Mud and wash water must be kept off the holding brake at the end of a crawler's drive motor. Take as zero the motor's end flange, 102 mm across, on which the cover sits, and count away from the motor. A centring spigot 83.9 mm across stands 2 mm high; the brake, 71 mm across, reaches to 20 mm, with its wires beside it. Four M4 threads lie behind the flange on a 46.75 mm radius. A 9.9 mm hand-release spindle comes out through the middle and turns 60 degrees; it carries an O-ring of 7.5 x 1.5 mm in a groove 7.6 mm across and 2 mm wide, centred at 24 mm. The spindle's collar, 19.9 mm across, stands 1 mm out of the brake and reaches to 21 mm. A hand lever sweeps past at 27.5 mm. The yearly need is 400.

The cap is a round pot with a sealed hole, turned from 6061, which doesn't rust and sheds the brake's heat. Its 84 mm bore locates on the spigot and leaves 6.5 mm round the brake for the wires. The wall is 10 mm thick because the four M4 screws run through it lengthwise. Metal to metal, its rim would let wash water creep in there and down the screw holes. So the rim takes liquid sealant when the cap is fitted, all round each screw hole too; 2 mm of flat rim between hole and bore has room for it. Whenever the cap comes off, both faces are cleaned and sealed afresh.

The end wall is 2.5 mm thick, 1.5 mm clear of the brake and 0.5 mm clear of the spindle's collar. In the middle it rises to 4.5 mm, to give the O-ring a proper bore, and still stays 1.5 mm off the lever.

That bore is 10 mm, which leaves 1.2 mm for the 1.5 mm cord, a 20% squeeze. The ring enters from inside over a 20° lead-in, 1.5 mm long, that opens to 11 mm, wider than the ring, so it isn't cut. It then sits wholly in 3 mm of plain bore. Tumbling rounds the edges.

Twelve flutes, 3 mm deep, run round the outside, with the screws midway between them.

The part in CadQuery (millimetres):

```python
"""Brake cap. Its rim, z = 65, sits on the motor's end flange, and -z points away from the motor. The rim takes liquid sealant, all round each screw hole too. The greased O-ring of the brake's hand release enters the bore from inside, over a lead-in whose edges are rounded by tumbling"""

import math
import cadquery as cq

LEAD = 0.5  # lead-in chamfer of bores, spigots and shaft ends
CLEAR = {2.5: 2.7, 3: 3.4, 4: 4.5, 6: 6.6, 8: 9, 10: 11}  # clearance holes
DRAFT = 1.5
CAN_SCREW_R = 46.75
BRAKE_CAP, BRAKE_CAP_D, BRAKE_CAP_BORE, BRAKE_CAP_WALL = (41, 65), 104, 84, 2.5
FLUTES, FLUTE_D, FLUTE_DEPTH, FLUTE_L = 12, 12, 3, 18
RELEASE_D = 10
O_RING_LEAD = (1.5, 20)  # ISO 3601-2 lead-in: length, angle


def polar(radius, angle):
    return radius * math.cos(math.radians(angle)), radius * math.sin(math.radians(angle))


def ring(radius, count, start=0):
    return [polar(radius, start + 360 * k / count) for k in range(count)]


def lean(depth, angle=DRAFT):
    """What a draft angle takes off over a depth."""
    return abs(depth) * math.tan(math.radians(angle))


CAP_SCREWS = ring(CAN_SCREW_R, 4, 45)
CAP_OUTSIDE = [(18, BRAKE_CAP[0] - 2), (20, BRAKE_CAP[0]), (BRAKE_CAP_D / 2 - 1, BRAKE_CAP[0]), (BRAKE_CAP_D / 2, BRAKE_CAP[0] + 1), (BRAKE_CAP_D / 2, BRAKE_CAP[1] - 1), (BRAKE_CAP_D / 2 - 1, BRAKE_CAP[1])]
CAP_INSIDE = [(BRAKE_CAP_BORE / 2 + LEAD, BRAKE_CAP[1]), (BRAKE_CAP_BORE / 2, BRAKE_CAP[1] - LEAD), (BRAKE_CAP_BORE / 2, BRAKE_CAP[0] + BRAKE_CAP_WALL)]
RELEASE_BORE = [(RELEASE_D / 2 + lean(*O_RING_LEAD), CAP_INSIDE[-1][1]), (RELEASE_D / 2, CAP_INSIDE[-1][1] - O_RING_LEAD[0]), (RELEASE_D / 2, CAP_OUTSIDE[0][1])]
FLUTE_PLACES = ring((BRAKE_CAP_D + FLUTE_D) / 2 - FLUTE_DEPTH, FLUTES)

flutes = (
    cq.Workplane("XY", origin=(0, 0, BRAKE_CAP[0]))
    .pushPoints(FLUTE_PLACES)
    .circle(FLUTE_D / 2)
    .extrude(FLUTE_L)
)

cap = (
    cq.Workplane("XZ")
    .polyline([*CAP_OUTSIDE, *CAP_INSIDE, *RELEASE_BORE])
    .close()
    .revolve(360, (0, 0, 0), (0, 1, 0))
    .cut(flutes)
    .faces(">Z")
    .workplane(origin=(0, 0, BRAKE_CAP[1]))
    .pushPoints(CAP_SCREWS)
    .hole(CLEAR[4])
)

result = cap
```
